- Wheel on the hollow input shaft of a robot's first reducer. It must give 3.5 to 1 from its pinion.
- Pinion: module 2, 20°, 24 teeth, case-hardened, teeth cut 0.09 mm thin, 108 mm from the shaft's axis.
- Datum: the shaft's shoulder, 88 mm across. Above it a 60 mm pilot, 7 mm high, and six M5 threads on a 76 mm circle.
- The pinion's teeth span −1.5 to 17.5 mm.
- Room: 182 mm across, up to 20 mm; a reducer case turns 5 mm below the shoulder.
- Peak tooth force 550 N, at up to 1,310 rpm, in grease.
- Fits and run-out can bring the axes 0.15 mm closer. Play shows at the robot's hand.
- 400 a year.

Ratio and pinion give 84 teeth, 172 mm over the tips. The question is the steel. A hardened wheel this wide and thin would warp in the quench and need its teeth ground. With a 16 mm face, contact pressure is 190 x 2.5 x √(550 / (16 x 48) x 1.29) = 456 MPa before load factors. Tempered 42CrMo4 bears about 700, so the wheel is hobbed last from tempered bar and sees no heat afterwards.

The teeth are cut 0.09 mm thin. With the pinion's 0.09 the mesh closes only at 0.18 / (2 tan 20°) = 0.25 mm of radial error, against the expected 0.15. More play would cost accuracy.

The bore is ground to 60 mm to centre on the pilot. The web is 8 mm thick inside a 16 mm rim, which saves weight and sinks the 5 mm screw heads below the rim.

CAD program (CadQuery, mm):

```python
"""Centre gear."""

import math
import cadquery as cq

LEAD = 0.5
CLEAR = {3: 3.4, 4: 4.5, 5: 5.5, 6: 6.6, 8: 9, 10: 11, 16: 18}
GEAR_MODULE, WHEEL_TEETH, WHEEL_WIDTH, BACKLASH = 2, 84, 16, 0.09  # each gear's teeth are cut 0.09 thin; together that is 0.2 minutes of arc at the robot's first joint
WHEEL_BORE = 60
WHEEL_PCD = 76


def polar(r, angle):
    return r * math.cos(angle), r * math.sin(angle)


def tooth_angle(module, teeth, r, backlash=BACKLASH):
    """Half the angle that an involute tooth of 20 degrees spans at radius r."""
    pitch, pressure = module * teeth / 2, math.radians(20)
    roll = math.acos(min(pitch * math.cos(pressure) / r, 1))
    return (math.pi * module / 2 - backlash) / (2 * pitch) + math.tan(pressure) - pressure - math.tan(roll) + roll


def toothed(teeth, flank):
    """A wheel's outline from one flank, given as (radius, half angle) from root to tip."""
    outline = cq.Workplane("XY")
    for k in range(teeth):
        up, down = ([polar(r, math.tau * k / teeth + s * a) for r, a in flank] for s in (-1, 1))
        outline = outline.lineTo(*up[0]) if k else outline.moveTo(*up[0])
        outline = (
            outline.spline(up[1:], includeCurrent=True)
            .lineTo(*down[-1])
            .spline(down[-2::-1], includeCurrent=True)
        )
    return outline.close()


def spur(teeth):
    radii = [GEAR_MODULE * (teeth / 2 + h) for h in (-1.25, -0.8, -0.4, 0, 0.5, 1.03)]
    return toothed(teeth, [(r, tooth_angle(GEAR_MODULE, teeth, r)) for r in radii])


WHEEL_R = GEAR_MODULE * (WHEEL_TEETH + 2) / 2
WHEEL_WEB, WHEEL_RIM = 8, 70
WHEEL_SECTION = [
    (WHEEL_BORE / 2, LEAD),
    (WHEEL_BORE / 2 + LEAD, 0),
    (WHEEL_R - LEAD, 0),
    (WHEEL_R, LEAD),
    (WHEEL_R, WHEEL_WIDTH - LEAD),
    (WHEEL_R - LEAD, WHEEL_WIDTH),
    (WHEEL_RIM, WHEEL_WIDTH),
    (WHEEL_RIM - 6, WHEEL_WEB),
    (WHEEL_BORE / 2, WHEEL_WEB),
]


def make_centre_gear():
    holes = (
        cq.Workplane("XY")
        .polarArray(WHEEL_PCD / 2, 0, 360, 6)
        .circle(CLEAR[5] / 2)
        .extrude(WHEEL_WEB + 1)
    )
    return (
        cq.Workplane("XZ")
        .polyline(WHEEL_SECTION)
        .close()
        .revolve(360, (0, 0), (0, 1))
        .intersect(spur(WHEEL_TEETH).extrude(WHEEL_WIDTH))
        .cut(holes)
    )


result = make_centre_gear()
```
